Inside a pool robot's filter basket, a frame must hold a sleeve of PP mesh that keeps leaves off the fine filters. The outer basket is the datum: 96 x 244 mm outside at the top, with 2.5 mm walls and 0.6 degrees of draft. Fine filter panels reach 7.5 mm inward from its outside at the front and both ends. The frame stands on a ledge that reaches 17 mm in from the outside, and its top carries a cover 173.5 mm higher. Dirty water comes up through the open bottom and flows outward through the mesh, at up to 6 kPa if that is fully blocked. The mesh is joined to it for good. Owners rinse it weekly; 30,000 a year.

The mesh is PP and stays on for good, so the frame is PP as well and the two are welded. Moulding it with four slides forms all the windows at once.

The sleeve is open at top and bottom, with 2 mm walls. It starts 10.5 mm in from the basket's outside, which leaves 3 mm for water between it and the fine filters. A flange at the top, 90 x 238 mm, centres it in the basket with about 0.4 mm of play and carries the cover.

There are 24 windows in two rows. Those on the long sides are 44 mm wide and up to 75 mm high, with bars of 6 mm between them, so most of the mesh is free to pass water. The price is stiffness: at the full 6 kPa these bars would bow out until the filter panel at the front and the basket's wall at the rear stop them. How a blocked mesh behaves is still to be tested.

The model, in CadQuery:

```python
"""Inner basket. The origin lies on the floor under the robot's rear axle; the front is +x and z points up.
The outer basket's top spans x = 66 to 162 and y = -122 to 122 outside; its ledge is at z = 36.5."""

import math
import cadquery as cq

WALL = 2.5
BASKET = (66, 162, 122)
BASKET_X, BASKET_REACH = (BASKET[0] + BASKET[1]) / 2, (BASKET[1] - BASKET[0]) / 2
BASKET_LOW = 34
CAGE_TOP = 210


def tan(degrees):
    return math.tan(math.radians(degrees))


def level(z):
    return cq.Workplane("XY", origin=(BASKET_X, 0, z))


def box_plan(r, inset):
    """The basket's rounded outline, moved inward by inset."""
    return (
        cq.Sketch()
        .rect(2 * (BASKET_REACH - inset), 2 * (BASKET[2] - inset))
        .vertices()
        .fillet(r - inset)
    )


BASKET_DRAFT = 0.6


def cage_body(t=0.0, past=0.0):
    z0, z1 = BASKET_LOW + WALL - past, CAGE_TOP + past
    inset = 10.5 + t - past * tan(BASKET_DRAFT)
    low = box_plan(20, inset + (z1 - z0) * tan(BASKET_DRAFT))
    high = box_plan(20, inset).moved(cq.Location(cq.Vector(0, 0, z1 - z0)))
    return level(z0).placeSketch(low, high).loft(ruled=True)


def make_inner_basket():
    rim = level(CAGE_TOP - 2).placeSketch(box_plan(8, 3)).extrude(2)
    cage = cage_body().union(rim).cut(cage_body(2, 1))

    # each window tool passes through both opposite walls
    for z0, z1 in [(BASKET_LOW + 12, 121), (127, CAGE_TOP - 10)]:
        across_x = level(z0).rarray(1, 50, 1, 4).rect(2 * (BASKET_REACH - 7.5), 44).extrude(z1 - z0)
        across_y = (
            level(z0)
            .rarray(BASKET_REACH - 20.5, 1, 2, 1)
            .rect(BASKET_REACH - 26.5, 2 * 114)
            .extrude(z1 - z0)
        )
        cage = cage.cut(across_x).cut(across_y)
    return cage


result = make_inner_basket()
```
